The torso of a kitchen robot is open at the back, for assembly and service. Its cover has to close it and let a motor breathe. Datum: the torso's centre line at deck height, x to the right as seen from the front.

- Opening: 276 mm wide, from the deck at 0 up to the torso's rear edge at 357 mm.
- M4 nuts in the torso's side flanges: x ±129, heights 27, 182 and 332 mm.
- M4 threads in two posts of the mast: x 13 and 103, height 227 mm.
- A 250 W, 220 V motor hangs upright behind it at x −65, from about 77 to 277 mm high, and rides up and down by some 60 mm.
- Fingers must not reach the motor.
- The cover's earth wire ends in an M5 ring tag inside, at x −10, height 52 mm.
- Steam, flour and nightly wiping; fitters take it off on site.
- 400 a year.

The cover is flat and screwed down along both sides and in the middle, so it can be thin: 0.8 mm 304, laser cut, with its edges brushed for the fitters' hands. It measures 276 × 356 mm, which leaves 0.5 mm to the deck and to the torso's edge.

Six M4 screws hold it to the flanges. Two more go into the mast's posts, so the cover also ties the torso's back to the mast and is held in the middle, where a thin sheet would drum.

The motor runs on 220 V, so the cover needs its own earth wire, and a plain sheet has nowhere to fix it. So an M5 × 14 stainless stud is welded to its inside, at x −10 and 52 mm up, before it is fitted. It is welded by capacitor discharge, which doesn't burn through 0.8 mm.

The motor's warm air needs a way in and a way out. Two groups of six slots lie in line with the motor, one centred 87 mm up, near its foot, and one 277 mm up, near its head, so the air rises past it. Each slot is 80 × 4 mm, about 38 cm² in all, and 4 mm is too narrow for a finger.

The part in OpenSCAD (millimetres):

```openscad
/* Back cover. x runs from the middle of the robot's base and y up from the ground, so the torso's centre line at deck height is at (-68, 163).
The outside lies on z = 0; z points into the torso. */

$fn = 96;

THIN = 0.8;
CLEARANCE_4 = 4.5;
BASE_TOP = 163;
TORSO_X = -68;
TORSO_W = 276;
TORSO_Z = 545;
TORSO_X0 = TORSO_X - TORSO_W / 2;
TORSO_X1 = TORSO_X + TORSO_W / 2;
NAPE = 25;
SIDE_FLANGE = 16;
BACK_SCREW_ZS = [190, 345, 495];
BACK_STAY_Z = 390;
SCREW_X = -10;
PILLAR_SPAN = 90;
PILLAR_XS = [SCREW_X - PILLAR_SPAN / 2, SCREW_X + PILLAR_SPAN / 2];
WORM_X = -133.5;
BACK_EARTH_AT = [-78, 215];
WELD_STUD_L = 14;
WELD_STUD_FLANGE = 1;
eps = 0.01;

function pair(span, middle = 0) = [middle - span / 2, middle + span / 2];

module panel(x0, x1, y0, y1, radius) {
    translate([x0 + radius, y0 + radius])
        offset(r = radius)
            square([x1 - x0 - 2 * radius, y1 - y0 - 2 * radius]);
}

module pierce(d, points) {
    for (p = points)
        translate(p) circle(d = d);
}

module slot(length, width) {
    hull()
        for (x = pair(length - width))
            translate([x, 0]) circle(d = width);
}

BACK_SCREW_XS = pair(TORSO_W - SIDE_FLANGE - 2 * THIN);
BACK_SCREWS_AT = [
    for (x = BACK_SCREW_XS, z = BACK_SCREW_ZS) [TORSO_X + x, z],
    for (x = PILLAR_XS) [x, BACK_STAY_Z]
];

union() {
    linear_extrude(THIN)
        difference() {
            panel(TORSO_X0, TORSO_X1, BASE_TOP + 0.5, TORSO_Z - NAPE - 0.5, 2);
            pierce(CLEARANCE_4, BACK_SCREWS_AT);
            for (z = [250, 440], i = [0:5])  // air for the swing motor
                translate([WORM_X, z + (i - 2.5) * 12]) slot(80, 4);
        }
    translate([BACK_EARTH_AT[0], BACK_EARTH_AT[1], THIN - eps]) {  // M5 weld stud for the earth wire; its thread is drawn plain
        cylinder(d = 6.5, h = WELD_STUD_FLANGE + eps);
        cylinder(d = 5, h = WELD_STUD_L + eps);
    }
}
```
